A dry scroll vacuum pump, built 3,000 a year, takes in its gas through one fitting between the customer's KF25 line and the pump's aluminium frame. Measured up from the flat pad on the frame, the KF25 face lies at 62 mm and faces up; the pad has a port tapped M27 × 1.5, 14 mm deep, over a 22 mm bore, with a counterbore 32.4 mm wide and 1.55 mm deep for a 27 × 2 mm O-ring, and from 13 mm up a cover with a 38 mm wide slot slides past. The fitting holds 0.013 mbar against the atmosphere, meets water vapour, may bring no oil, grease or plating into the gas, and holds a push-in strainer, 24 mm across and 4 mm high, that is lifted out from above.

Water vapour and the ban on plating point to bare stainless steel. I turn the stub from 304 and passivate it.

The top is a standard KF25 flange: 40 mm rim, 3 mm thick, 15° back, and a recess of 26.2 × 2.5 mm. Below the recess a 24 mm seat ends in a ledge 7 mm down. The 4 mm strainer on it stays 0.5 mm below the recess, clear of the centring ring.

The bore is 22 mm, like the port. The tube is 28 mm outside, which leaves 5 mm on each side in the cover's slot. A 40 mm collar, 8 mm high, closes the O-ring's counterbore and stops metal to metal, so the ring is squeezed by 0.45 of its 2 mm. Two flats, 36 mm apart, take a spanner.

The thinnest wall with air outside it is the 2 mm round the strainer's seat: 0.1 × 14 / 2 = 0.7 MPa.

CAD program (OpenSCAD, mm):

```openscad
// Inlet stub, drawn upside down: z = 0 is the KF25 face, and z runs down to the frame's pad at STUB_H.
// INLET_TOP and INLET_PAD are heights above the axis of the pump's shaft.

$fn = 96;

INLET_TOP = 190;
INLET_PAD = 128;
INLET_M = 27;
INLET_L = 12;
INLET_BORE = 22;
FINE = 1.5;      // pitch of the fine threads
RELIEF_W = 2;    // their relief
NECK_L = 1.5;    // the land under their O-ring
eps = 0.01;

module ring(r0, r1, z0, z1) {
    rotate_extrude()
        translate([r0, z0])
            square([r1 - r0, z1 - z0]);
}

// The groove in which a male thread runs out.
module relief(d, pitch, z) {
    ring(d / 2 - 0.7 * pitch, d / 2 + 1, z, z + RELIEF_W);
}

// ISO-KF flange: 3 thick at the rim, the back rising at 15 degrees.
function kf_back(rim, tube) = [
    [rim / 2, 0],
    [rim / 2, 3],
    [tube / 2, 3 + (rim - tube) / 2 * tan(15)]
];

KF25_RECESS = 26.2;
KF_DEEP = 2.5;
STUB_AF = 36;
// the screen lies on a ledge just inside the inlet, and is picked out from above
SCREEN_D = 24;
SCREEN_DEEP = 7;
STUB_H = INLET_TOP - INLET_PAD;
STUB = concat(kf_back(40, 28), [
    [14, STUB_H - 8],
    [20, STUB_H - 8],
    [20, STUB_H],
    [INLET_M / 2, STUB_H],
    [INLET_M / 2, STUB_H + INLET_L - 1],
    [12.5, STUB_H + INLET_L]
]);

// KF25
module stub() {
    difference() {
        rotate_extrude()
            polygon(concat([[0, 0]], STUB, [[0, STUB_H + INLET_L]]));

        translate([0, 0, -eps])
            cylinder(d = INLET_BORE, h = STUB_H + INLET_L + 2 * eps);
        translate([0, 0, -eps])
            cylinder(d = KF25_RECESS, h = KF_DEEP + eps);
        translate([0, 0, KF_DEEP - eps])
            cylinder(d = SCREEN_D, h = SCREEN_DEEP - KF_DEEP + eps);
        relief(INLET_M, FINE, STUB_H + NECK_L);

        // spanner flats
        for (side = [0, 1])
            mirror([side, 0, 0])
                translate([STUB_AF / 2, -15, STUB_H - 8 - eps])
                    cube([25 - STUB_AF / 2, 30, 8 + 2 * eps]);
    }
}

stub();
```
